A folding saw for a pocket tool, cutting green branches up to 25 mm. Datum: its pivot, tip toward +x, teeth toward -y, lower face z = 0.

- Turns on a Ø4.97 post between two 0.5 mm washers in a 3.5 mm gap.
- Open: a fixed stop has its end at x = 2.5, y = 6.6 to 7.6. A lock leaf springs up behind the pivot, its end at x = -4.1, y = -2.8 to -5, reaching 0.7 mm above the lower face.
- Shut, after 182°: a Ø1.5 spring ball presses on the lower face at (6.8, 2.7) and should pull the saw home.
- Shut, a cover's flange passes 5.7 mm below the pivot, 9.6 mm along the handle; the teeth must not touch it. A spacer limits the length to 74 mm.
- The thumb reaches the shut saw from x = 10 to 45, above y = 3.
- 100 N on the teeth, 40 mm out.
- Rain and sap; 300,000 a year.

With 57 mm of teeth, a 25 mm branch leaves a 32 mm stroke. The steep tooth faces look toward the handle, so the saw cuts on the pull and the thin blade stays in tension.

It is blanked from 2.5 mm 420 stainless, which fills the gap between the washers, and hardened to 53 HRC. Gullets are cut across it, skewed in turn, so each tooth is bevelled to a point without setting. The blank's lower corner at the tip lies at (70.1, -1), which keeps its edge outside these points; at y = -0.7 the edge would clip the last five large teeth and leave flats up to 0.26 mm wide. Large teeth stand 4.4 mm apart with small ones between. Taper grinding leaves about 2.2 mm at the teeth and 1.5 to 1.9 mm at the back, so the back runs free in the cut.

A shoulder at x = 2.5 meets the stop with 4,000 / 7.1 = 560 N. The heel is cut at x = -4 with an 8° ramp, under which the leaf wedges and takes up play. The ball's dimple lies 1.5° off the ball, which pulls the saw shut. A plain corner behind the teeth lands on the flange. The thumb slot is 16.6 mm long.

CAD program (CadQuery, mm):

```python
"""Saw."""

from math import copysign, cos, radians, sin, tan
import cadquery as cq

THROUGH = 18  # length of a cut that runs right through
FRONT_Y = 8.1
BORE = 5
HEEL, HEEL_RAMP = 4, 8  # the lock leaf wedges under this ramp on the blade, and takes up 0.1 of play and wear
BALL_X = 6.9
BALL_Y = 10.6
BALL_SEAT, DIMPLE_DEPTH, DIMPLE_LEAD = 1.4, 0.6, 1.5  # the blade's dimple is 1.5 degrees off the ball, which so pulls it shut
STOP_FRONT = -2.5
BLADE_T, BLADE_TANG_R, BLADE_SHOULDER, SAW_SWING = 2.5, 5.9, 7.6, 182
BLADE_NECK = [(-STOP_FRONT, BLADE_SHOULDER, 0.2), (-STOP_FRONT, 5.5, 0.5), (0, 5.5), (0, -5.8)]
SAW_OUTLINE = [(9.8, -5.4), (70.1, -1), (74.2, 5.5, 1.7), (45, 5.3, 70), (27, 10.3, 12), (5, 8.4, 0.6), (4, BLADE_SHOULDER, 0.6)]
SAW_SLOT = [(9.7, 3.3, 1.5), (18, 3.6, 30), (26.3, 5.2, 1.1), (26.3, 7.4, 1.1), (18, 7.9, 40), (9.7, 7.2, 1.5)]
TOOTH_LINE = cq.Location((13, -4.6, 0), (0, 0, 1), 3.7)  # the blank's edge runs outside it, so that the large teeth keep their points
TEETH, TOOTH_PITCH, TOOTH_H, TOOTH_FACE, TOOTH_BACK = 14, 4.4, 2.3, 20, 40
GULLETS = [(-0.9, 0.5, TEETH), (2, -0.5, TEETH - 1)]  # beside a large tooth: place, skew through the blade, count
PLUNGE, SAW_L, SAW_DEPTH = -4.7, 62, 14.2
SAW_BACK_T, SAW_TAPER = 1.5, 1.5  # the back is thinner than the teeth
SAW_BACK = [(TOOTH_LINE * cq.Location((x, SAW_DEPTH, 0))).toTuple()[0] for x in (SAW_L, PLUNGE)]
SAW_BEVELS = [(SAW_BACK, (BLADE_T + side * SAW_BACK_T) / 2, side * SAW_TAPER) for side in (1, -1)]


def outline(corners):
    """A closed outline; a corner's third number is its radius."""
    spots, radii = [cq.Vector(c[0], c[1]) for c in corners], [c[2] if len(c) > 2 else 0 for c in corners]
    bends = []
    for i, (spot, radius) in enumerate(zip(spots, radii)):
        back = (spots[i - 1] - spot).normalized()
        ahead = (spots[(i + 1) % len(spots)] - spot).normalized()
        half = back.getAngle(ahead) / 2
        reach = radius / tan(half)
        middle = spot + (back + ahead).normalized() * (radius / sin(half) - radius)
        bends.append((spot + back * reach, middle, spot + ahead * reach))

    path = cq.Workplane("XY").moveTo(bends[-1][2].x, bends[-1][2].y)
    for (start, middle, end), radius in zip(bends, radii):
        path = path.lineTo(start.x, start.y)
        if radius:
            path = path.threePointArc(middle, end)
    return path.close()


def bevel(edge, z, angle, past=0.5):
    """The wedge that the grinding wheel takes off."""
    run, rise = THROUGH * cos(radians(angle)), THROUGH * sin(radians(angle))
    start, end = (cq.Vector(*spot) for spot in edge)
    way = end - start
    return (
        cq.Workplane(cq.Plane(origin=start, xDir=(-way.y, way.x, 0), normal=way))
        .polyline([(-past, z - past * rise / run), (run, z + rise), (-past, z + copysign(THROUGH, angle))])
        .close()
        .extrude(way.Length)
    )


# A blank with its bore and bevels
part = (
    cq.Workplane("XY")
    .circle(BLADE_TANG_R)
    .extrude(BLADE_T)
    .union(outline(BLADE_NECK + SAW_OUTLINE).extrude(BLADE_T))
    .moveTo(0, 0)
    .circle(BORE / 2)
    .cutThruAll()
)
for each in SAW_BEVELS:
    part = part.cut(bevel(*each))

part = part.cut(outline(SAW_SLOT).extrude(BLADE_T))

# The ramp behind the blade
ramp = cq.Plane(origin=(-HEEL, 0, 0), xDir=(0, 1, 0), normal=(cos(radians(HEEL_RAMP)), 0, sin(radians(HEEL_RAMP))))
part = part.cut(cq.Workplane(ramp).rect(THROUGH, THROUGH).extrude(-THROUGH))

# On the face that lies on the lock leaf: where the ball rests when the blade is shut
dimple = (
    cq.Workplane("XY")
    .transformed(rotate=(0, 0, SAW_SWING - 180 + DIMPLE_LEAD))
    .center(BALL_X, BALL_Y - FRONT_Y)
    .circle(BALL_SEAT / 2)
    .extrude(DIMPLE_DEPTH)
)
part = part.cut(dimple)

gullet = [(0, TOOTH_H), *((2 * TOOTH_H * tan(radians(angle)), -TOOTH_H) for angle in (-TOOTH_BACK, TOOTH_FACE))]
profile = cq.Wire.makePolygon([cq.Vector(x, y, 0) for x, y in gullet], close=True)
for first, skew, count in GULLETS:  # skewed in turn, so that each tooth is bevelled to a point on one face
    cutter = cq.Solid.extrudeLinear(profile, [], cq.Vector(skew, 0, -BLADE_T))
    for k in range(count):
        part = part.cut(cutter.moved(TOOTH_LINE * cq.Location((first + k * TOOTH_PITCH, 0, BLADE_T))))

result = part
```
